When a vehicle's wheel carrier swings open, a link pulls a runner along this rod until it meets a rubber bump stop. A sprung pin in the runner then has to hold the carrier open.

Distances are from the right-hand support:
- Two welded, coated lugs, 10 mm thick with 10.5 mm holes, face each other 420 mm apart. Their spacing and alignment vary a little.
- The bump stop is 60 mm long, sits on the rod against the right lug, and may close by half.
- Carrier open: the runner's centre is at 77.5 mm. Its 8 mm pin comes down from above, to 5.5 mm above the rod's axis.
- The runner slides from there to 386 mm.
- A brisk opening gives 3 kN along the rod into the bump stop and 1.6 kN sideways at the runner. The link pulls 26 mm above the axis.
- On a slope the pin holds 280 N.
- Mud, salt, no upkeep. 1,500 a year.

A sliding surface in mud can't rely on a coating, so the rod is 304 stainless round bar, sawn, milled, drilled and tapped.

The catch is a flat-bottomed notch milled across the top, 5 mm deep, so the pin clears its floor by 0.5 mm. It begins 82.5 mm from the right end, 1 mm beyond the pin's edge, and is 40 mm long. The runner can therefore overrun by 30 mm as the bump stop closes without the pin striking the far end.

At 20 mm diameter, 1.6 kN sideways at the runner gives about 100 Nm, or 150 MPa at the notched section. The link's height above the rod adds to that, so a brisk opening may pass the steel's yield of about 200 MPa and leave a slight bend. This needs a test.

The rod is 417 mm long, 3 mm less than the gap. The right end has an M10 thread and is clamped to its lug, with the notch turned up. The left has an M8 thread for a shoulder screw that floats in the other lug, which takes up the scatter.

The model, in CadQuery:

```python
"""Guide rod. At full swing the catch drops into its notch."""

import cadquery as cq

PLUNGER_PIN = 8
ROD_D = 20
ROD_SPAN = 420
ROD_TAP = 22
ROD_FLOAT = 3
GUIDE_THREAD = 8
GUIDE_TAP = 16
ROD_LENGTH = ROD_SPAN - ROD_FLOAT
RUNNER = 35
CUSHION_LENGTH = 60
NOTCH, NOTCH_DEPTH, NOTCH_PLAY = 40, 5, 1  # long enough for the cushion to close by half

NOTCH_X = -RUNNER / 2 - CUSHION_LENGTH - PLUNGER_PIN / 2 - NOTCH_PLAY

notch = (
    cq.Workplane("XY")
    .box(NOTCH, ROD_D, ROD_D, centered=(False, True, False))
    .translate((NOTCH_X, 0, ROD_D / 2 - NOTCH_DEPTH))
)

rod = (
    cq.Workplane("YZ")
    .circle(ROD_D / 2)
    .extrude(-ROD_LENGTH)
    .faces(">X").workplane()
    .hole(10, ROD_TAP)
    .faces("<X").workplane()
    .hole(GUIDE_THREAD, GUIDE_TAP)
    .cut(notch)
)

result = rod
```
